When an operator shuts the door of a plasma cleaner, two loaded trays that were not pushed fully home must be driven under their contact springs, to within 3 of home, against about 15 N each. From the centre of the door's flat inner face, with the door drawn in by the vacuum, the trays' front edges, 3 thick, lie 15 inward when home, with their middles 8.5 and 63.5 below; before pumping, the door stands 1 further out, and it swings on a hinge 149 to the left. The pusher, of which we build 200 a year, has the strip from 40 to 85 to the right, on an aluminium door that may take blind holes up to 10 deep; the lower tray is live at 13.56 MHz and the door is earthed, and nothing in the chamber may shed grease or trap air.

One bar on the door serves both trays. It is 13 thick, so with the door merely shut it brings the trays to 15 + 1 - 13 = 3 from home. Once the vacuum draws the door in, 2 remain, and the bar never jams the trays against their stops.

The bar is milled from PTFE, which keeps the live tray off the earthed door and slides along the trays' edges without grease as the door swings. It is 76 long and reaches 10.5 past the middle of each tray's edge. While the door swings, only the bar's edge toward the hinge bears on a tray. PTFE yields there at about 10 MPa until a strip 15 / (10 x 3) = 0.5 wide carries the push, so the edge rounds off a little and no more. Once the door is shut, the flat face, 15 wide between its chamfers, bears with at most 15 / (15 x 3) = 0.3 MPa, little enough for PTFE.

Two M4 screws, 24 apart, sit between the tray levels. Their counterbores leave 6 of PTFE under the heads and sink them 3 below the face, so that no metal comes near the live tray. The screws are vented, as their holes are blind. The front edges have a 0.5 chamfer.

The part in CadQuery (millimetres):

```python
"""Tray pusher. On the door's inside: it pushes both trays under their contact springs as the door shuts, and keeps the live one off it.
The origin lies on the door's inner face, 60 to the right of its centre and 36 below; y runs along the bar, and z toward the trays"""

import cadquery as cq


def row(count, pitch, middle=0):
    """Evenly spaced places about a middle."""
    return [middle + (k - (count - 1) / 2) * pitch for k in range(count)]


CLEAR = {3: 3.4, 4: 4.5, 5: 5.5, 6: 6.6, 8: 9, 10: 11}
COUNTERBORE = {4: 8, 5: 10, 6: 11}
EDGE = 0.5
MOUTH_Y = -20
SHELF_Y = -5
SHELF_R = 2
PUSHER_SIZE = (16, 76)
PUSHER_PLAY = 2
PUSHER_T, PUSHER_WEB, PUSHER_SCREWS = SHELF_Y - MOUTH_Y - PUSHER_PLAY, 6, [(0, y) for y in row(2, 24)]


pusher = (
    cq.Workplane("XY")
    .box(*PUSHER_SIZE, PUSHER_T, centered=(True, True, False))
    .edges("|Z")
    .fillet(SHELF_R)
    .faces(">Z")
    .edges()
    .chamfer(EDGE)
    .faces(">Z")
    .workplane(origin=(0, 0, PUSHER_T))
    .pushPoints(PUSHER_SCREWS)
    .cboreHole(CLEAR[4], COUNTERBORE[4], PUSHER_T - PUSHER_WEB)
)

result = pusher
```
